A lift-off grate for a charcoal grill has one of these along each long edge. Datum: grate centre, level with the tops of its three cross wires; x lengthwise, y across.

- The cross wires lie at x = 0 and ±190 and end at |y| = 83.5. This piece is joined on top of them at |y| = 82.
- The grate sits over a rim of 3 mm wire, whose axis is 6 mm below the datum at |x| = 199 and |y| = 88.5. The corners have a 6 mm inside radius. Sheet ledges inside the rim end at |x| = 191 on the long sides and |y| = 76 on the short ones.
- It must keep the grate from sliding more than about 3 mm when food is turned, yet let it lift straight off.
- Food load: 3 N, evenly spread.
- Touches food; washed often.
- 60,000 a year.

Next to the rim wire, only the corners are free of ledges, so both ends of the rod are bent down there as pegs. One piece of 3 mm stainless 430 wire then serves as edge and locator, with nothing added to the grate.

The pegs stand at |x| = 194.5. That leaves about 1.3 mm to the inside of the rim's corner and 2 mm to the end of the side ledge, so the grate drops in easily and barely slides. They reach 20 mm below the rod's axis, and their tips stand 11 mm below the underside of the rim wire. A grate that tilts a little stays located.

The bend radius is 4.5 mm on the centre line, an inside radius of one wire diameter. The straight begins at |x| = 190, right above the outer cross wires where it is welded. The grate is electropolished after welding.

CAD program (OpenSCAD, mm):

```openscad
// Edge rod. Origin: middle of its axis, 1.5 mm above the grate's datum and 82 mm to the side of it.

$fn = 96;

WIRE = 3; // diameter, as the rim
PEG_X = 194.5;
PEG_L = 20;
PEG_R = 4.5;

eps = 0.01;

module rod() {
    rotate([0, 90, 0])
        cylinder(d = WIRE, h = 2 * (PEG_X - PEG_R + eps), center = true);
}

module peg() {
    translate([PEG_X, 0, -PEG_L])
        cylinder(d = WIRE, h = PEG_L - PEG_R + eps);

    // bend from the peg into the rod
    translate([PEG_X - PEG_R, 0, -PEG_R])
        rotate([90, 0, 0])
            rotate_extrude(angle = 90)
                translate([PEG_R, 0])
                    circle(d = WIRE);
}

union() {
    rod();
    for (side = [0, 1])
        mirror([side, 0, 0])
            peg();
}
```
